A small industrial arm turns ±170° on its base, and this part, fixed to the base's rim, must catch a steel pin on the turning side about 1° past either end. It sits in a milled pocket 48.1 mm long along the rim and 3.5 mm deep, open outward from a wall 111.75 mm off the turning axis and rounded by 2 mm in its corners; the pocket's floor is the datum and has two M8 threads 31 mm apart along the rim, 121.5 mm from the turning axis; the 10 mm pin juts from a drum of 110 mm radius, its middle 20 mm above that floor and its tip 125 mm from the axis, and a rubber ring 27 mm along the rim, 20 mm across and 12 mm high, its hole cut to suit, must be held in its path. The pin gives way at about 20 kN, which this part must survive undamaged in a dusty workshop; 200 are needed a year.

The pin is meant to fail first, so everything here is sized for 20 kN. A C45 block is milled from sawn stock and blackened: a foot of 19 × 48 × 13.5 mm with a post of 15 × 14 mm that rises another 12 mm inside the rubber ring.

The foot's top stays 1.5 mm below the pin. The force therefore acts 6.5 mm up the post, and bends it with 20 000 × 6.5 / (15 × 14² / 6) = 265 MPa, or 277 MPa with its corners rounded by 2 mm, below the 305 MPa at which normalised C45 yields. The foot fills the pocket's length, so the pocket's end shares the thrust with the two M8 screws, which also resist tipping.

Their heads are sunk 8 mm into the foot. The ring reaches over part of them and so goes on last, glued to the foot so that it can't ride up the post; it leaves 6.5 mm of rubber on each side that the pin can strike.

CAD program (OpenSCAD, mm):

```openscad
// Stop block.

$fn = 96;

CLEAR = 9;
SINK = 14;
STOP_BLOCK = [19, 48, 25.5];
STOP_BUFFER = [20, 27, 12];
STOP_POST = [15, 14];
STOP_SPAN = 31;
STOP_FOOT = STOP_BLOCK[2] - STOP_BUFFER[2];
STOP_SEAT = STOP_FOOT - 8;
CORNER = 2;
eps = 0.3;

module oblong(size, r) {
    offset(r = r) offset(delta = -r) square(size, center = true);
}

// A clearance hole with a counterbore that rises above its seat.
module clear(d, depth, sink, above) {
    translate([0, 0, -depth - eps]) cylinder(d = d, h = depth + 2 * eps);
    cylinder(d = sink, h = above);
}

// An outline, thick along z, with its holes.
module block() {
    difference() {
        linear_extrude(STOP_FOOT) oblong([STOP_BLOCK[0], STOP_BLOCK[1]], CORNER);
        for (way = [1, -1])
            translate([0, way * STOP_SPAN / 2, STOP_SEAT])
                clear(CLEAR, STOP_SEAT, SINK, STOP_FOOT - STOP_SEAT + eps);
    }
}

union() {
    block();
    linear_extrude(STOP_BLOCK[2]) oblong(STOP_POST, CORNER);
}
```
